Each arm of a turret's yoke is open on its outer side, and this part closes it against salt water and IP66 jets. One design serves both arms, so 120 a year.

Origin: the tilt axis at the cover's joint face; y up, z outward. The arm's face is 218 wide, with a top arc of R115 and a bottom arc of R281.5 about the axis. A 12 mm wide gasket lies between. M4 tapped holes: R108.5 at 24, 57, 90, 123 and 156°; x = ±103 at y = -28, -100, -172 and -244; R276 at -101, -90 and -79°.

Inside, keep clear of the shaft end and its cable loop (z = 77 on the axis), screw heads out to R88 (z = 49), the tilt stops' buffers out to R93 (z = 42), and a cable that rises at y = -125 (z = 57) through a guide at y = -82 (z = 63). Outside, nothing may pass z = 130.

The shape follows what is inside, and a shell like this at 120 a year is sand cast in A356, faced on its joint, drilled and painted.

A round boss of R102.5 covers the shaft end. Its dome rises to 84 mm; with a 4 mm wall that leaves 80 inside, 3 mm above the cable loop. Below it a lower vault, 56 mm high, covers the rest of the arm. A fairing leans from the vault up to the boss at 8.5°. It gives the rising cable about 5 mm of room at y = -125, where the vault alone would foul it.

The flange is 5 mm thick and follows the arm's outline. Each of the sixteen screws gets a flat spot face, 0.8 mm deep, on the rough casting. The boss is kept just inside the upper screws, so that these seats stay clear of its wall.

CAD program (CadQuery, mm):

```python
"""Side cover."""

import math
import cadquery as cq

DRAFT = math.tan(math.radians(1.1))  # on cast walls along the pull
GASKET_GAP = 0.8
CLEARANCE, COUNTERBORE = 4.5, 8
YOKE_R = 388
YOKE_HALF = 109
ARM_OUT = 267
ARM_R_OUT = 115
THROAT_R = 296
COVER_FLANGE, COVER_UNDERSIDE_R = 5, 385
BOSS_R, DOME_TOP, DOME_R = 102.5, 84, 200
VAULT_TOP, VAULT_R, VAULT_END = 56, 116, -20
FAIRING_R, FAIRING_TIP, FAIRING_LEAN, FAIRING_END = 90, -190, 8.5, -30
COVER_SCREW_R, COVER_SCREW_ANGLES = 108.5, (24, 57, 90, 123, 156)
COVER_SCREW_X, COVER_SCREW_ROWS = 103, (-28, -100, -172, -244)
COVER_FOOT_R, COVER_FOOT_ANGLES, SPOT_FACE = 276, (-101, -90, -79), 0.8
COVER_WALL = 4


def polar(r, angle):
    return r * math.cos(math.radians(angle)), r * math.sin(math.radians(angle))


COVER_PLACES = [*(polar(COVER_SCREW_R, a) for a in COVER_SCREW_ANGLES), *((i * COVER_SCREW_X, y) for i in (-1, 1) for y in COVER_SCREW_ROWS),
                *(polar(COVER_FOOT_R, a) for a in COVER_FOOT_ANGLES)]


def arm_outline(inset=0, z=0):
    """The arm's outer face, which the cover shares."""
    half, top, bottom = YOKE_HALF - inset, ARM_R_OUT - inset, math.sqrt(YOKE_R**2 - ARM_OUT**2) - inset
    shoulder, heel = math.sqrt(top**2 - half**2), -math.sqrt(bottom**2 - half**2)
    return (
        cq.Workplane("XY", origin=(0, 0, z))
        .moveTo(half, shoulder)
        .threePointArc((0, top), (-half, shoulder))
        .lineTo(-half, heel)
        .threePointArc((0, -bottom), (half, heel))
        .close()
        .val()
    )


COVER_FACE = ARM_OUT + GASKET_GAP


def cover_bulge(inset, floor):
    """The domed boss on the axis, the vault below it, and the fairing that leans from one to the other."""
    r, dome = BOSS_R - inset, DOME_R - inset
    centre = DOME_TOP - DOME_R
    rim_r = r - VAULT_TOP * DRAFT

    vault = (
        cq.Workplane("XZ", origin=(0, VAULT_END, 0))
        .center(0, VAULT_TOP - VAULT_R)
        .circle(VAULT_R - inset)
        .extrude(THROAT_R)
    )
    lean = cq.Plane((0, FAIRING_TIP, VAULT_TOP), (1, 0, 0), (0, *polar(1, FAIRING_LEAN)))
    fairing = (
        cq.Workplane(lean)
        .workplane(offset=FAIRING_END - FAIRING_TIP)
        .center(0, FAIRING_R)
        .circle(FAIRING_R - inset)
        .extrude(FAIRING_TIP)
    )
    above_floor = cq.Workplane("XY", origin=(0, 0, floor)).box(
        4 * THROAT_R, 4 * THROAT_R, 2 * DOME_TOP, centered=(True, True, False)
    )
    boss = (
        cq.Workplane("YZ")
        .moveTo(0, DOME_TOP - inset)
        .lineTo(0, floor)
        .lineTo(r - floor * DRAFT, floor)
        .lineTo(rim_r, centre + math.sqrt(dome**2 - rim_r**2))
        .threePointArc((rim_r / 2, centre + math.sqrt(dome**2 - (rim_r / 2) ** 2)), (0, DOME_TOP - inset))
        .close()
        .revolve(360, (0, 0, 0), (0, 1, 0))
    )
    underside = (
        cq.Workplane("XY")
        .sphere(COVER_UNDERSIDE_R - inset)
        .rotate((0, 0, 0), (0, 1, 0), 90)
        .translate((0, 0, -COVER_FACE))
    )
    return vault.union(fairing).intersect(above_floor).union(boss).intersect(underside)


def cover_skin():
    lean = COVER_FLANGE * DRAFT
    flange = cq.Solid.makeLoft([arm_outline(-lean), arm_outline(0, COVER_FLANGE)], True)
    return cq.Workplane(obj=flange).union(cover_bulge(0, COVER_FLANGE))


def cover_room():
    return cover_bulge(COVER_WALL, 0)


cover = (
    cover_skin()
    .cut(cover_room())
    .copyWorkplane(cq.Workplane("XY", origin=(0, 0, COVER_FLANGE)))
    .pushPoints(COVER_PLACES)
    .cboreHole(CLEARANCE, COUNTERBORE, SPOT_FACE)
)

result = cover
```
